In a robot's wrist a hollow shaft drives the tilt axis through a mitre gear, while a 20 mm shaft turns inside it. All positions are from the wrist centre, backward.

On the outside:
- mitre gear, 35 mm bore, 28 to 52 mm, with a 10 × 6 mm key
- two angular bearings, 35 × 55 × 10 mm, 52 to 72 mm
- a 48 mm housing bore between the bearings
- ball bearing, 40 × 52 × 7 mm, 227 to 234 mm
- a 52 mm bore beyond 235 mm

On the inside, for the inner shaft:
- needle cup, 23 mm outside, 52 to 64 mm
- ball bearing, 26 mm outside and 5 mm wide, from 248 mm, put in from the back and held by a ring

The long drive shaft ends in a male spline, module 1 with 30 teeth, from 265 to 285 mm. It must slide out when the wrist comes off. Torque 31 N m; 300 a year.

Bearings inside and out leave thin walls, so I use 42CrMo4, from drawn tube turned at both ends.

Outside, the 35.02 mm front seat takes gear and angular bearings in one run. They come up against a 45 mm body, which clears its housing by 1.5 mm. The tail seat is 40.01 mm, and the end is 38 mm.

Inside, the bore must open toward the back, because the ball bearing enters there. It goes from 22 mm, which clears the inner shaft by 1 mm, to a 26 mm seat with its ring groove, then to the 28.25 mm mouth of the spline. The needle cup is pressed in from the front, in a 22.98 mm bore.

The spline is slotted, so a 33 mm groove ahead of it lets the tool run out. That is the thinnest ring, 2.5 mm, and 31 N m gives it about 7 MPa. The low key is cut 3.7 mm deep and leaves 2.3 mm over the needle cup's bore.

The part in build123d (millimetres):

```python
"""J5 mitre shaft."""

import math
from typing import NamedTuple
from build123d import *

LEAD = 0.5  # lead-in chamfer of turned pieces and seats
GRIP, SNUG = 0.02, 0.01  # on the diameter of a shaft that is pressed in, and of one in a small bearing
CUP_GRIP = 0.02  # off the seat of a drawn needle cup, which is N6
KEY = (5, 5, 3)  # DIN 6885: width, height, depth in the shaft
LOW_KEY = (10, 6, 3.7)  # DIN 6885-3, for the 35 mm bore of the large mitre gears
CLIPS = {15: (14.3, 1, 3.6), 17: (16.2, 1, 3.8), 35: (33, 1.5, 5.6), 55: (52, 2, 7.2)}  # DIN 471 by shaft: groove, thickness, height of the lugs
SLIM_CLIPS = {17: (16.2, 1, 1.7), 26: (27.2, 1.2, 2.2), 55: (58, 2, 3.8), 62: (65, 2, 4.5), 80: (83.5, 2.5, 4.8)}  # circlips of constant section, without lugs, for DIN grooves: groove, thickness, wall


def on_x(x, y=0, z=0, way=1):
    return Plane((x, y, z), x_dir=(0, 1, 0), z_dir=(way, 0, 0))


def on_z(z, x=0, y=0, way=1):
    return Plane((x, y, z), x_dir=(1, 0, 0), z_dir=(0, 0, way))


def polar(r, angle):
    return r * math.cos(math.radians(angle)), r * math.sin(math.radians(angle))


def tangents(circles):
    """The straight runs of a belt laid anticlockwise round circles (u, v, r); a negative radius is a hollow."""
    runs = []
    for (u0, v0, r0), (u1, v1, r1) in zip(circles, [*circles[1:], circles[0]]):
        way = math.atan2(v1 - v0, u1 - u0) + math.asin((r0 - r1) / math.hypot(u1 - u0, v1 - v0))
        s, c = math.sin(way), math.cos(way)
        runs.append(((u0 + r0 * s, v0 - r0 * c), (u1 + r1 * s, v1 - r1 * c), (c, s)))
    return runs


def belt(plane, circles):
    runs = tangents(circles)
    with BuildSketch(plane) as sketch:
        with BuildLine():
            for (start, end, way), (after, _, _) in zip(runs, [*runs[1:], runs[0]]):
                Line(start, end)
                if math.dist(end, after) > 1e-6:
                    TangentArc(end, after, tangent=way)
        make_face()
    return sketch.sketch


def corners(*points):
    return [(u, v, 0) for u, v in points]


def grown(circles, by):
    return [(u, v, r + by) for u, v, r in circles]


def slab(plane, circles, height, edge=0, mode=Mode.ADD):
    """A belt outline extruded along the plane's normal, its two rims rounded by edge."""
    with BuildPart() as part:
        extrude(belt(plane, circles), height, dir=plane.z_dir)
        if edge:
            fillet([e for e in part.edges() if abs((e @ 1 - e @ 0).dot(plane.z_dir)) < 1e-3], edge)
    add(part.part, mode=mode)


def spin(plane, profile, mode=Mode.ADD):
    """A profile of (radius, height) revolved about the plane's normal."""
    profile = [p for p, before in zip(profile, [profile[-1], *profile]) if math.dist(p, before) > 1e-6]
    with BuildSketch(Plane(plane.origin, x_dir=plane.x_dir, z_dir=-plane.y_dir)) as section:
        Polygon(*profile, align=None)
    revolve(section.sketch, Axis(plane.origin, plane.z_dir), mode=mode)


def rod(plane, d, z0, z1, bore=0, mode=Mode.ADD):
    spin(plane, [(bore / 2, z0), (d / 2, z0), (d / 2, z1), (bore / 2, z1)], mode)


def steps(start, *runs, inside=False, lead=LEAD):
    """(radius, height) along a row of diameters, each (d, where it ends), with a lead-in on every outer corner."""
    way, points = -1 if inside else 1, []
    for k, (d, end) in enumerate(runs):
        free = [not 0 <= j < len(runs) or way * (d - runs[j][0]) > 2 * lead for j in (k - 1, k + 1)]
        points += [(d / 2 - way * lead, start), (d / 2, start + lead)] if free[0] else [(d / 2, start)]
        points += [(d / 2, end - lead), (d / 2 - way * lead, end)] if free[1] else [(d / 2, end)]
        start = end
    return points


def bores(start, *runs, lead=LEAD):
    return steps(start, *runs, inside=True, lead=lead)


class Turned(NamedTuple):
    """A piece of revolution about z. Grooves are (floor diameter, seat diameter, from, to)."""
    outside: list
    inside: list = []
    grooves: list = []

    def add(self, plane=Plane.XY):
        spin(plane, self.outside + (self.inside[::-1] or [(0, self.outside[-1][1]), (0, self.outside[0][1])]))
        for floor, seat, z0, z1 in self.grooves:
            mouth = seat + math.copysign(1, seat - floor)
            rod(plane, max(floor, mouth), z0, z1, min(floor, mouth), Mode.SUBTRACT)


class Keyway(NamedTuple):
    """A round-ended key seat on the +x side of a shaft along z."""
    shaft: float
    z0: float
    z1: float
    size: tuple = KEY

    @property
    def place(self):
        return Pos(self.floor, 0, self.z0)

    @property
    def floor(self):
        return self.shaft / 2 - self.size[2]

    @property
    def roof(self):
        return self.floor + self.size[1] + 0.3

    @property
    def outline(self):
        return [(0, self.z0 + self.size[0] / 2, self.size[0] / 2), (0, self.z1 - self.size[0] / 2, self.size[0] / 2)]

    def cut(self):
        slab(on_x(self.floor), self.outline, self.size[1], mode=Mode.SUBTRACT)

    def add(self):
        slab(on_x(self.floor), grown(self.outline, -0.01), self.size[1])

    def broach(self):
        """The same keyway, through a hub from z0 to z1."""
        slab(on_z(self.z0), corners((0, -self.size[0] / 2), (self.roof, -self.size[0] / 2), (self.roof, self.size[0] / 2), (0, self.size[0] / 2)), self.z1 - self.z0, mode=Mode.SUBTRACT)


class Gear(NamedTuple):
    """Spur teeth at 20 degrees between two heights, with a tooth on +x."""
    module: float
    teeth: int
    z0: float
    z1: float

    @property
    def tip(self):
        return self.module * (self.teeth + 2)


BACKLASH = 0.1  # off each tooth's thickness: room for the warp of the quench, as the flanks stay as hobbed
J4_OUT = 235


def flank(module, teeth, root, tip, thinned=BACKLASH):
    """One side of an involute tooth on the x axis, root to tip, as (radius, angle)."""
    pitch, pressure = module * teeth / 2, math.radians(20)
    base, half = pitch * math.cos(pressure), (math.pi * module / 2 - thinned) / (2 * pitch)
    involute = lambda a: math.tan(a) - a
    start = max(root, base)
    radii = [start + (tip - start) * t for t in (0, 0.15, 0.4, 0.7, 1)]
    side = [(r, math.degrees(half + involute(pressure) - involute(math.acos(min(base / r, 1))))) for r in radii]
    return [(root, side[0][1])] * (root < base) + side


def tooth_gaps(gear):
    side = flank(gear.module, gear.teeth, gear.tip / 2 - 2.25 * gear.module, gear.tip / 2 + 0.5)
    pitch = 360 / gear.teeth
    with BuildSketch() as gap:
        with BuildLine():
            left, right = [polar(r, a) for r, a in side], [polar(r, pitch - a) for r, a in side]
            for points in (left, right):
                Spline(*points[-5:])
                if len(points) > 5:
                    Line(*points[:2])
            Line(left[0], right[0])
            Line(left[-1], right[-1])
        make_face()
    with BuildSketch(on_z(gear.z0 - 0.1)) as gaps:
        with PolarLocations(0, gear.teeth):
            add(gap.sketch)
    extrude(gaps.sketch, gear.z1 - gear.z0 + 0.2, dir=(0, 0, 1), mode=Mode.SUBTRACT)


def spline_minor(gear):
    """The bore of the hub that slides on such teeth."""
    return gear.module * (gear.teeth - 2) + 0.25


def spline_outline(gear):
    side = flank(gear.module, gear.teeth, spline_minor(gear) / 2, gear.tip / 2 + 0.25, 0)
    side = side[:-4] + side[-3::2]
    return [polar(r, 360 * k / gear.teeth + a) for k in range(gear.teeth) for r, a in [(r, -a) for r, a in side] + side[::-1]]


def clip_groove(seat, at, way=1, sizes=CLIPS):
    """For a retaining ring whose loaded side is at that height."""
    floor, thick, _ = sizes[seat]
    return (floor, seat, *sorted((at, at + way * (thick + (0.15 if thick > 1.5 else 0.1)))))


class Mitre(NamedTuple):
    """A catalogue mitre gear, rebored. Its apex is the origin; front and back are its faces along z."""
    module: float
    teeth: int
    face: float
    bore: float
    hub: float
    front: float
    back: float
    key: tuple = KEY


LARGE_MITRE = Mitre(2.5, 25, 12, 35, 46, 28, 52, LOW_KEY)
NECK_BEARINGS, NEEDLE_AT, NEEDLE_CUP = (LARGE_MITRE.back, LARGE_MITRE.back + 10), LARGE_MITRE.back, 23
NECK_TAIL = J4_OUT - 8
J6_TAIL = 248
J5_SPLINE = Gear(1, 30, 265, 285)
J5_MITRE_SHAFT = Turned(steps(LARGE_MITRE.front, (35 + GRIP, NECK_BEARINGS[1] + 10), (45, NECK_TAIL - 1), (40 + SNUG, NECK_TAIL + 8), (38, J5_SPLINE.z1)),
                        bores(LARGE_MITRE.front, (NEEDLE_CUP - CUP_GRIP, NEEDLE_AT + 12), (22, J6_TAIL), (26, J5_SPLINE.z0 - 6), (spline_minor(J5_SPLINE), J5_SPLINE.z1)),
                        [clip_groove(26, J6_TAIL + 5, sizes=SLIM_CLIPS), (J5_SPLINE.tip + 1, spline_minor(J5_SPLINE), J5_SPLINE.z0 - 6, J5_SPLINE.z0)])
J5_KEYS = [Keyway(35, LARGE_MITRE.front + 1, LARGE_MITRE.back - 1, LOW_KEY), Keyway(35, 888, 908)]
shape = J5_MITRE_SHAFT
gear = J5_SPLINE
keyway = J5_KEYS[0]
hub = True

with BuildPart() as part:
    shape.add()
    keyway.cut()
    if hub:
        with BuildSketch(on_z(gear.z0 - 1)) as section:
            Polygon(*spline_outline(gear), align=None)
        extrude(section.sketch, gear.z1 - gear.z0 + 2, dir=(0, 0, 1), mode=Mode.SUBTRACT)
    else:
        tooth_gaps(gear)

result = part.part
```
